- Keeps a small engine's silencer from heating the fuel hoses above it and a polyethylene tank behind it. A fuel leak from above must not reach the silencer.
- Datum: crankshaft axis x = y = 0 (aft positive), z = height above ground.
- Silencer: x ±100, y -16 to 108, z 306 to 386.
- Threaded M5 bosses on it end at (±60, 78, 394), facing up, and at (±60, 116, 330), facing aft.
- A 34 mm tailpipe leaves each side of it at y = 84, z = 330, and turns down and forward. The mouths are centred at (±118, 65, 307).
- Hose joints lie at x = 16 and 28, z = 456, and end at y = 66.
- Room: aft of the crankcase at y = 46, ahead of the tank at y = 146, below coolant hoses at z = 415.
- Engine vibration, heat, and air from the rotors.
- 300 a year.

Heat crosses to the hoses and tank mainly as radiation, so the shield is bright aluminium sheet, left unpainted and not anodised. It stands 8 mm off the silencer on the bosses, with air on both sides.

The sheet is one piece of 1 mm 5052, which folds without cracking at a 1 mm inner radius and welds well. The top covers y = 50 to 117, under the hose joints. The back folds down to z = 302, just below the silencer, and stays 29 mm from the tank.

The front and both sides turn up into lips that stand 7 mm above the sheet. The rear edge has none, so fuel that runs aft goes down the back panel, outside the silencer. The side lips start 3 mm behind the front lip and stop 4 mm ahead of the back panel, which keeps the bends apart. Four 5.5 mm holes take the screws.

Flat pieces of the same sheet, welded in across the corners, close the gaps at both ends of each side lip. Left open, the gaps would let a leak fall only 4 mm beside the silencer: at the front, and into the tailpipes' exhaust, when the nose dips in forward flight, and at the rear when the sheet is level or banked.

The top is level, so with the nose down fuel gathers at the front lip and has to be led off. A 6 mm aluminium tube, welded through each side lip 11 mm behind the front lip, falls aft at over 30° outside the lip and then straight down to z = 295. It ends below the silencer and 51 mm aft of the tailpipes' mouths, and stays at least 12 mm from the pipes and 26 mm from the tank. With the nose 15° down, some 4 mL stays behind the front lip, 3.4 mm up its 7 mm, until the nose rises and it runs aft. A tab on the back panel's side edge, welded to the tube at z = 310, keeps the engine's vibration from cracking it off.

The part in build123d (millimetres):

```python
"""Heat shield. Bright sheet between the silencer and the hoses above it and the tank behind it."""

import math
from build123d import *

SILENCER = ((-100, 100), (-16, 108), (306, 386))
SHIELD_T, SHIELD_GAP, SHIELD_HALF, SHIELD_FRONT, SHIELD_LOW, SHIELD_SCREWS = 1, 8, 104, 50, 302, (60, 78, 330)  # over and behind the silencer
SHIELD_LIP, SHIELD_NOTCH = 8, 4  # height of the lips from the sheet's underside; the side lips' distance from the front edge and the back panel
SHIELD_DRAIN = [(105.5, 62, 397.5), (123, 62, 397.5), (123, 116.5, 364), (123, 116.5, 295)]  # corners of the right drain tube's centre line
SHIELD_TUBE, SHIELD_TAB = (6, 1, 15), (305, 315)  # the tubes' diameter, wall and bend radius; bottom and top of the tabs that hold them
CLEAR = {3: 3.4, 4: 4.5, 5: 5.5, 6: 6.6}
LOW = (Align.CENTER, Align.CENTER, Align.MIN)
UP = (0, 0, 1)
SIDES = (-1, 1)


def facing(at, way):
    """A place whose z axis points along way."""
    return Plane(origin=at, z_dir=way).location


def both(points):
    """The points and their images across the centre plane."""
    return [(s * p[0], *p[1:]) for p in points for s in SIDES]


def whole(half):
    """A closed outline from its right half."""
    return [*half, *((-x, y) for x, y in reversed(half) if x)]


def outline(points, plane=Plane.XY, r=0):
    """A polygon as a sketch, its corners rounded to r."""
    turn = sum(a[0] * b[1] - a[1] * b[0] for a, b in zip(points, [*points[1:], points[0]]))
    with BuildSketch(plane) as shape:
        Polygon(*(points if turn > 0 else points[::-1]), align=None)
        if r:
            fillet(shape.vertices(), r)
    return shape.sketch


def eased(points, radii, plane=Plane.XY):
    """A polygon as a sketch; radii lists the corners that are rounded, as (corner, radius)."""
    with BuildSketch(plane) as shape:
        add(outline(points))
        for corner, r in radii:
            fillet([v for v in shape.vertices() if math.dist((v.X, v.Y), corner) < 0.01], r)
    return shape.sketch


def rods(points, way, d, length, mode=Mode.ADD):
    """Round bosses that start at the points and run along way."""
    with Locations(*(facing(p, way) for p in points)):
        Cylinder(d / 2, length, align=LOW, mode=mode)


def holes(points, way, d, depth):
    rods(points, way, d, depth, Mode.SUBTRACT)


def drains(d):
    """Bent rods of that diameter along the centre lines of both drain tubes."""
    line = [Vector(p) for p in SHIELD_DRAIN]
    start = line[0]
    with BuildPart() as pair:
        with BuildLine():
            for before, corner, after in zip(line, line[1:], line[2:]):
                a, b = (corner - before).normalized(), (after - corner).normalized()
                back = SHIELD_TUBE[2] * math.tan(math.radians(a.get_angle(b) / 2))
                Line(start, corner - a * back)
                start = corner + b * back
                TangentArc(corner - a * back, start, tangent=a)
            Line(start, line[-1])
        with BuildSketch(Plane(origin=line[0], z_dir=(1, 0, 0))):
            Circle(d / 2)
        sweep()
        mirror(about=Plane.YZ)
    return pair.part


SHIELD_BACK, SHIELD_TOP = SILENCER[1][1] + SHIELD_GAP, SILENCER[2][1] + SHIELD_GAP
SHIELD_SIDE, SHIELD_LIP_Y = SHIELD_HALF + 3 * SHIELD_T, (SHIELD_FRONT + SHIELD_NOTCH, SHIELD_BACK - SHIELD_NOTCH)
SHIELD_HOLES = [*((at, UP) for at in both([(*SHIELD_SCREWS[:2], SHIELD_TOP)])), *((at, (0, 1, 0)) for at in both([(SHIELD_SCREWS[0], SHIELD_BACK, SHIELD_SCREWS[2])]))]

t, lip = SHIELD_T, SHIELD_TOP + SHIELD_LIP
inner, outer = (SHIELD_BACK, SHIELD_TOP), (SHIELD_BACK + t, SHIELD_TOP + t)
along = [(SHIELD_FRONT, lip), (SHIELD_FRONT, inner[1]), inner, (inner[0], SHIELD_LOW), (outer[0], SHIELD_LOW), outer, (SHIELD_FRONT + t, outer[1]), (SHIELD_FRONT + t, lip)]
across = whole([(SHIELD_SIDE, inner[1]), (SHIELD_SIDE, lip), (SHIELD_SIDE - t, lip), (SHIELD_SIDE - t, outer[1])])
with BuildPart() as shield:
    extrude(eased(along, [(outer, 2 * t), (inner, t), (along[1], 2 * t), (along[6], t)], Plane.YZ), amount=SHIELD_HALF, both=True)
    sides = eased(across, [(corner, r) for n, r in ((0, 2 * t), (3, t)) for corner in both([across[n]])], Plane.XZ.offset(-SHIELD_LIP_Y[0]))
    extrude(sides, amount=SHIELD_LIP_Y[0] - SHIELD_LIP_Y[1])
    for end, edge, into in zip(SHIELD_LIP_Y, (SHIELD_FRONT + t, SHIELD_BACK), (t, -t)):  # flat pieces, welded in across the corners
        x, wide = SHIELD_HALF - t - abs(end - edge), math.sqrt(2)
        piece = [(x, edge), (SHIELD_SIDE - t, end + 3 * into), (SHIELD_SIDE - t, end + (3 + wide) * into), (x - wide * t, edge)]
        for s in SIDES:
            extrude(outline([(s * u, v) for u, v in piece], Plane.XY.offset(SHIELD_TOP + t / 2)), amount=SHIELD_LIP - t / 2)
    add(drains(SHIELD_TUBE[0]))
    tab = SHIELD_DRAIN[-1][0] - SHIELD_TUBE[0] / 2 + t / 2  # the back panel reaches out to the tubes' walls
    extrude(outline(whole([(tab, z) for z in SHIELD_TAB]), Plane.XZ.offset(-SHIELD_BACK)), amount=-t)
    add(drains(SHIELD_TUBE[0] - 2 * SHIELD_TUBE[1]), mode=Mode.SUBTRACT)  # the bores, through the side lips too
    for at, out in SHIELD_HOLES:
        holes([at], out, CLEAR[5], t)

result = shield.part
```
